This part fixes a grip block to the wire handle of a fry basket, by pressing two wires into the block's grooves. It also carries a rest pin. Datum: centre of the block's front face, which is 60 mm wide and 50 high.

- The 5 mm wires run upright, 9 mm either side of the datum, and stand 0.2 mm proud of the face.
- The block has four M5 threads at ±20 mm across and ±17 mm up and down.
- The pin's flange, 24 × 32 × 2 mm, lies on this part's front, centred on the datum, with four M3 clearance holes on 13 × 23 mm; its screws are 8 mm long.
- Robot jaws close on the block's sides, 60 mm apart, and mustn't touch this part.
- The basket's rim crosses behind, 28 to 34 mm below the datum, and has to be covered.
- Basket of 3.5 kg; hot oil and washing.
- Volume: 300 a year.

A flat plate does all of this, so I mill it from 6061-T6, turn it over, face it to thickness, tumble and anodise it.

It is 56 mm wide, which leaves 2 mm to the jaw on each side. Its top is level with the block's. At the bottom an apron reaches 16 mm past the block, to 41 mm below the datum, and so covers the rim with 7 mm to spare.

The thickness is 8 mm. The rest pin's screws pass a 2 mm flange and have 6 mm of thread in the plate, two diameters, without reaching the wires. The threads go right through, so they drain after washing.

The back stays plain. Because the wires stand 0.2 mm proud, the plate bears on them first and the screws' force goes into the grip. The 5.5 mm holes give the M5 screws room to find their threads.

The model, in CadQuery:

```python
"""Clamp plate. X runs across, Y up and Z to the front; the origin is on the plate's back, 0.2 mm in front of the datum."""

import cadquery as cq

CLEAR = {2.5: 2.9, 3: 3.4, 4: 4.5, 5: 5.5, 6: 6.6, 8: 9}
BLOCK = (24, 60, 50)
CLAMP_T = 8
CLAMP_APRON = 16
CLAMP_SCREWS = (40, 34)
REST_SCREWS = (13, 23)


def corners(w, h):
    return [(x * w / 2, y * h / 2) for x, y in ((1, 1), (-1, 1), (-1, -1), (1, -1))]


plate = (
    cq.Workplane("XY")
    .center(0, -CLAMP_APRON / 2)  # its apron covers the basket's rim
    .rect(BLOCK[1] - 4, BLOCK[2] + CLAMP_APRON)
    .extrude(CLAMP_T)
    .edges("|Z")
    .fillet(4)
    .faces(">Z")
    .workplane(origin=(0, 0, 0))
    .pushPoints(corners(*CLAMP_SCREWS))
    .hole(CLEAR[5])
    .faces(">Z")
    .workplane(origin=(0, 0, 0))
    .pushPoints(corners(*REST_SCREWS))
    .hole(3)
)

result = plate
```
